- Job: rolls on the outside of a coil of thin steel booms and keeps it tight while it winds and unwinds.
- It runs on a fixed steel pin of 2 mm diameter, held between two aluminium arms whose inner faces are 26.3 mm apart.
- The arms' ends are rounded to 2.7 mm radius about the pin and lie beside the coil. They must not touch it.
- The coil is 35 mm high and reaches beyond both arms.
- Load: about 4.5 N, spread along the contact.
- Speed: under 20 turns of the coil in each deployment, at 8 rpm.
- Vacuum, -20 to +60 °C. No grease may reach the booms or the sail film.
- Quantity: four a year.

With grease ruled out, the roller has to be its own bearing. Acetal slides dry on a steel pin and does not scratch the strips, and wear is no concern: the 4 m of boom in a deployment turn the roller about 210 times, which is only 1.3 m of sliding on the pin at 4.5 N.

The diameter is 6 mm. That puts the surface 3 mm from the pin's axis, less the 0.05 mm that the coil pushes the roller back in its bore's play. It stands 0.25 mm proud of the arms' ends, so only the roller touches the coil. The 2.1 mm bore runs freely on the 2 mm pin.

Length is set by heat. Acetal grows about 0.11 mm per metre and kelvin, so 25.8 mm gains 0.11 mm over 40 K. I leave 0.25 mm at each end between the arms, and the roller cannot bind when warm.

It is cut from ground rod, so the outside needs no turning. The rod is faced, chamfered 0.2 mm and drilled from both ends, which keeps the long, thin bore near the centre.

CAD program (CadQuery, mm):

```python
"""Rocker roller."""

import cadquery as cq

BASE_TOP = 54
LOWER_T = 4.5
LOWER_TOP, UPPER_Z = BASE_TOP + LOWER_T, 98
BOOM_Z = 62
ROLLER_D = 6
ROLLER_BORE = 2.1
END_PLAY = 0.25
ARM_Z = BOOM_Z + 0.6
ARM_T = 2.5
ARM_GAP = ARM_Z - LOWER_TOP
ARM_SPAN = UPPER_Z - ARM_GAP - ARM_Z - 2 * ARM_T  # between the two arms of a rocker

ROCKER_ROLLER_L = ARM_SPAN - 2 * END_PLAY


def tube(d, bore, length):
    return (
        cq.Workplane("XY")
        .circle(d / 2)
        .extrude(length)
        .faces("|Z")
        .edges()
        .chamfer(0.2)
        .faces(">Z")
        .workplane()
        .hole(bore)
    )


def make_rocker_roller():
    return tube(ROLLER_D, ROLLER_BORE, ROCKER_ROLLER_L)


result = make_rocker_roller()
```
